An electric motor turns the tail propeller of an unmanned helicopter. It needs a seat on the starboard side of the tail boom. Datum: where the motor's axis crosses the boom's axis.

- Boom: aluminium tube, 38 mm outside diameter.
- Motor: flat face toward the boom, 78 mm across, four M4 threads 9 mm deep. They are 30 mm apart along the boom and 56 mm apart in height.
- Along the boom there is room from 46 mm ahead of the datum (a cable grommet) to 26 mm behind it (a clamp).
- The propeller pushes the motor toward the boom with up to 86 N. Motor torque reaches 4 N m. Motor and propeller weigh 525 g.
- Outdoors, with steady vibration.
- 40 a year are needed.

Thrust presses the motor onto the boom, so the seat mainly has to keep it square and stop it from turning. A sleeve 48 mm long is bonded to the tube, with a bore of 38.1 mm for the adhesive. It ends 24 mm behind the datum, 2 mm short of the clamp.

The motor's screws must go in from the boom's side. The seat is therefore a 5 mm plate whose back is 22 mm from the boom's axis, level with the sleeve's outside. The holes are 28 mm above and below the axis, so a 7 mm screw head clears the 22 mm sleeve by 2.5 mm. The plate runs 7 mm past the holes, to 70 mm in height. A block 30 mm high joins plate and sleeve, with 3.5 mm fillets.

The profile is the same along its whole length, so it is milled from both ends in 6061-T6. Only the four holes need another set-up.

CAD program (CadQuery, mm):

```python
"""Motor mount."""

import cadquery as cq

BOND = 0.1
LEAD_IN = 0.5
CLEAR = {3: 3.4, 4: 4.5, 5: 5.5, 6: 6.6, 8: 9, 10: 11}
MOTOR_FACE = 27
MOTOR_SCREW = (15, 28)
BOOM_D = 38

motor_side = cq.Workplane("XY", origin=(-MOTOR_FACE, 0, 0))
plate = motor_side.box(5, 48, 2 * MOTOR_SCREW[1] + 14, centered=(False, True, True))
web = motor_side.box(MOTOR_FACE, 48, 30, centered=(False, True, True))

mount = (
    cq.Workplane("XZ")
    .circle(BOOM_D / 2 + 3)
    .extrude(24, both=True)
    .union(web)
    .union(plate)
    .edges("|Y")
    .filter(lambda e: abs(abs(e.Center().z) - 15) < 0.1)
    .fillet(3.5)
)

# The boom's bore, with a lead-in chamfer
mount = (
    mount.faces("<Y")
    .workplane(origin=(0, -24, 0))
    .hole(BOOM_D + BOND)
    .faces("<Y")
    .edges("%CIRCLE")
    .filter(lambda e: abs(e.radius() - (BOOM_D + BOND) / 2) < 0.01)
    .chamfer(LEAD_IN)
)

mount = (
    mount.faces("<X")
    .workplane(origin=(-MOTOR_FACE, 0, 0))
    .rarray(2 * MOTOR_SCREW[0], 2 * MOTOR_SCREW[1], 2, 2)
    .hole(CLEAR[4], 5)
)

result = mount
```
